- Covers the upper face of a leaning, tapering arm and hides the leads between its two side tubes. It must come off for service.
- Datum: the arm's centre line, with lengths measured up the arm. In the panel's plane the face of the arm's bottom flange lies at 37 mm and the head plate at 814 mm.
- The tubes' outer edges are 240 mm off centre at length 0, and close in by 142 mm per metre.
- M4 threads wait in both tubes at lengths 89, 426 and 762 mm, at 212, 164 and 117 mm off centre. Their rims stand 1 mm proud.
- The arm is a welded frame, so these places vary by about half a millimetre.
- It carries only its own weight and a leaning hand, is in full view and is wiped daily. Quantity: 400 a year.

Nothing here needs strength, so mass and looks decide. In 2 mm aluminium 5052 the panel weighs about 1.4 kg; in steel it would be near 4.2 kg. The six screws hold it along both edges, and it needs no folds.

It is a flat trapezium, about 457 mm wide at the bottom and 237 mm at the top. Its ends stay about 3 mm clear of flange and head, which is more than the frame's spread. Its long edges stop 6 mm inside the tubes' edges, which leaves an even border even if the frame is slightly out.

The holes are 5.5 mm for M4 screws. That gives 0.75 mm of play all round, enough for the welded frame's spread.

The blank is laser cut. It is too large to tumble, so its edges are deburred by hand; hands meet them, and powder holds better on a broken edge.

The model, in CadQuery:

```python
"""Upper arm panel."""

import math
import cadquery as cq

SIDES = (-1, 1)
DEEP_TUBE = (30, 60, 3)
ARM_ANGLE, ARM_ROOT_Z, ARM_TOP_Z = 48, 88, 715
ARM_Y = (225, 105)  # side tubes at the root and at the top
ARM_PANEL_T = 2
ARM_RUN = (ARM_TOP_Z - ARM_ROOT_Z) / math.sin(math.radians(ARM_ANGLE))
ARM_TAPER = math.degrees(math.atan2(ARM_Y[0] - ARM_Y[1], ARM_RUN))
ARM_PANEL_SCREWS = (90, 430, 770)  # along a side tube


def polar(r, angle, centre=(0, 0)):
    return centre[0] + r * math.cos(math.radians(angle)), centre[1] + r * math.sin(math.radians(angle))


def arm_panel_screws():
    return [polar(run, -s * ARM_TAPER, (0, s * ARM_Y[0])) for run in ARM_PANEL_SCREWS for s in SIDES]


face = 1

slope, rise = math.tan(math.radians(ARM_ANGLE)), face * DEEP_TUBE[1] / 2
ends = (rise * slope + 6, ARM_RUN - rise / slope - 6)
near = [(x, -ARM_Y[0] - 9 + x * math.tan(math.radians(ARM_TAPER))) for x in ends]

result = (
    cq.Workplane("XY")
    .polyline(near + [(x, -y) for x, y in near[::-1]])
    .close()
    .extrude(ARM_PANEL_T / 2, both=True)
    .edges("|Z")
    .fillet(3)
    .faces(">Z")
    .workplane(origin=(0, 0, 0))
    .pushPoints(arm_panel_screws())
    .hole(5.5)
)
```
